- Covers a ring of screw heads on a robot's forearm, and most of the gap to the joint beside it.
- Seat: a cylinder Ø153 and 21 mm wide. One edge faces the joint; at the other the forearm steps down to Ø112.
- Ten countersunk M5 heads lie in the seat.
- Beyond the edge that faces the joint is a 1 mm gap, then a housing of Ø156. Forearm and housing turn against each other at up to 180°/s.
- Must come off and go back by hand, without tools, whenever the forearm is removed.
- Indoor light, carton dust, skin contact.
- 120 a year.

A cover that is fitted by hand and needs no fixing should hold by its own stretch. I use a plain EPDM ring, which stands light and air well, cut from extruded sleeve. Changing the width is then only a matter of the cut.

Free, the bore is Ø147. On the Ø153 seat it stretches by 4 %, and still rolls off by hand. A bore of Ø151.6 would stretch by only 0.9 %, which is too little: that is 1.4 mm on the diameter, and the bore of an extruded sleeve this large can vary by 1 mm or more, so some rings would sit loose and could creep against the turning housing. The ring is cut 22.1 mm wide, because the stretch narrows it by 0.4.

So stretched, the ring is 21.7 mm wide on a seat of 21, and is set flush with the step. The extra 0.7 reaches over the 1 mm gap and leaves 0.3 to the turning housing, so dust is mostly kept out and nothing rubs.

The wall is 2.2 mm thick, so the screw heads don't show through. On the forearm the band stands about 0.7 mm proud of the Ø156 housing. At the step, fingers can reach its edge and roll it off.

CAD program (OpenSCAD, mm):

```openscad
// Forearm band.

$fn = 360;
eps = 0.01;

GAP = 1;
BAND_T = 1.5;  // rebate for the band
BAND_WALL = 2.2;  // its wall
BAND_LIP = 0.7;  // how far its lip reaches over the joint gap
BAND_STRETCH = 6;  // how far its bore is stretched, on the diameter
BAND_NARROWING = 0.4;  // how much narrower that makes it
ROOT_FLOOR = 7;

// Medium joint. z runs along its axis toward the output, from the reducer's seat.
neck = 156;
flange_t = 12;
flange_screw = 4;
output_h = 25;
hub_web = 7;

gap = flange_t + flange_screw + 1.5;  // the middle of the joint gap
hub_start = gap + GAP / 2;
hub_end = output_h + hub_web;
hub_l = hub_end - hub_start;

module make_tube(d, wall, length) {
    difference() {
        cylinder(d = d, h = length);
        translate([0, 0, -eps])
            cylinder(d = d - 2 * wall, h = length + 2 * eps);
    }
}

bore = neck - 2 * BAND_T - BAND_STRETCH;  // free, before it is stretched onto its seat
make_tube(bore + 2 * BAND_WALL, BAND_WALL, hub_l + ROOT_FLOOR + BAND_LIP + BAND_NARROWING);
```
